A quadcopter propeller pulls upward with 16 N on this shaft, which turns at up to 17,760 rpm in two bearings of 4 mm bore; above the motor's mounting face, the lower one starts at 1 mm and the upper one ends at 14 mm, with inner rings 5.6 mm across. The rotor's aluminium hub, with a 5 mm bore, sits from 16 to 19.5 mm and must not slip at 0.24 N m, and above it come propeller hubs 6 to 8 mm thick under an M5 lock nut 6.2 mm high. Below the lower bearing, an O-ring of 1 mm cord and a washer must keep the rotor from lifting out; the rotor should slide out by hand for a bearing change, and 800 shafts are made a year.

One shaft has to be a slide fit in the bearings and a press fit in the hub, so it gets two diameters with a flange between them. It is turned from 42CrMo4, which bends less easily in a hard landing than mild steel, and nickel plated.

The journal is 3.995 mm and slides out of the bearings. A 5.5 mm collar stands on the upper inner ring only. The 7.5 mm flange above it takes the pull of the propeller nut. The hub seat is 5.015 mm, a 0.015 mm press, with an estimated grip of 2 N m.

The top is 5 mm for the M5 thread and ends at 35.2 mm, enough for hubs 5 to 9 mm thick. The lower end stops 0.8 mm below the bearing, so the washer squeezes the O-ring by a fifth. An M2.5 thread, 6 mm deep, takes its screw. The wall left there carries 16 / 7.6 = 2 MPa.

The part in build123d (millimetres):

```python
"""Motor shaft."""

import math
from build123d import *

TUBE_TOP = 14
BEARING_BORE = 4
BEARING_W = 4
BEARING_ZS = (1, TUBE_TOP - BEARING_W)
JOURNAL_PLAY = 0.005
BELL_ROOF_Z = 16
HUB_Z = 19.5
LEAD_IN = 0.3
PROP_D, PROP_PITCH = 5, 0.8  # M5 propeller shaft
JOURNAL_D, COLLAR_D = BEARING_BORE - JOURNAL_PLAY, 5.5  # the collar stands on the upper inner ring
FLANGE_D, FLANGE_Z = 7.5, BELL_ROOF_Z - 1.2  # under the hub, it takes the pull of the propeller nut
SHAFT_SEAT_D = PROP_D + 0.015  # H7/r6 in the hub, sealed with retaining compound
O_RING_ROOM = 0.8
SHAFT_Z, SHAFT_L = BEARING_ZS[0] - O_RING_ROOM, 35
SHAFT_TOP = SHAFT_Z + SHAFT_L
END_SCREW, END_PITCH, END_THREAD = 2.5, 0.45, 6
SHAFT_BORE, SHAFT_BORE_L, DRILL_ANGLE = END_SCREW - END_PITCH, 8, 140  # drilled from each end, to a depth


def contour(corners, plane=Plane.XY):
    """A polygon whose corners (x, y, radius) are rounded."""
    with BuildSketch() as shape:
        Polygon(*[corner[:2] for corner in corners], align=None)
        for x, y, radius in corners:
            if radius:
                fillet(shape.vertices().sort_by_distance((x, y, 0))[0], radius)
    return plane * shape.sketch


def turned(profile):
    """The half section (radius, z) of a round piece."""
    return contour([(r, z, 0) for r, z in profile], Plane.XZ)


bore, point = SHAFT_BORE / 2, SHAFT_BORE / 2 / math.tan(math.radians(DRILL_ANGLE / 2))
low, high, tip = SHAFT_Z + SHAFT_BORE_L, SHAFT_TOP - SHAFT_BORE_L, PROP_PITCH * 0.75
with BuildPart() as shaft:
    revolve(turned([
        (END_SCREW / 2, SHAFT_Z), (JOURNAL_D / 2 - LEAD_IN, SHAFT_Z), (JOURNAL_D / 2, SHAFT_Z + LEAD_IN), (JOURNAL_D / 2, TUBE_TOP), (COLLAR_D / 2, TUBE_TOP),
        (COLLAR_D / 2, FLANGE_Z), (FLANGE_D / 2, FLANGE_Z), (FLANGE_D / 2, BELL_ROOF_Z), (SHAFT_SEAT_D / 2, BELL_ROOF_Z), (SHAFT_SEAT_D / 2, HUB_Z),
        (PROP_D / 2, HUB_Z + LEAD_IN), (PROP_D / 2, SHAFT_TOP - tip), (PROP_D / 2 - tip, SHAFT_TOP), (bore, SHAFT_TOP), (bore, high + point), (0, high),
        (0, low), (bore, low - point), (bore, SHAFT_Z + END_THREAD), (END_SCREW / 2, SHAFT_Z + END_THREAD)]), Axis.Z)

result = shaft.part
```
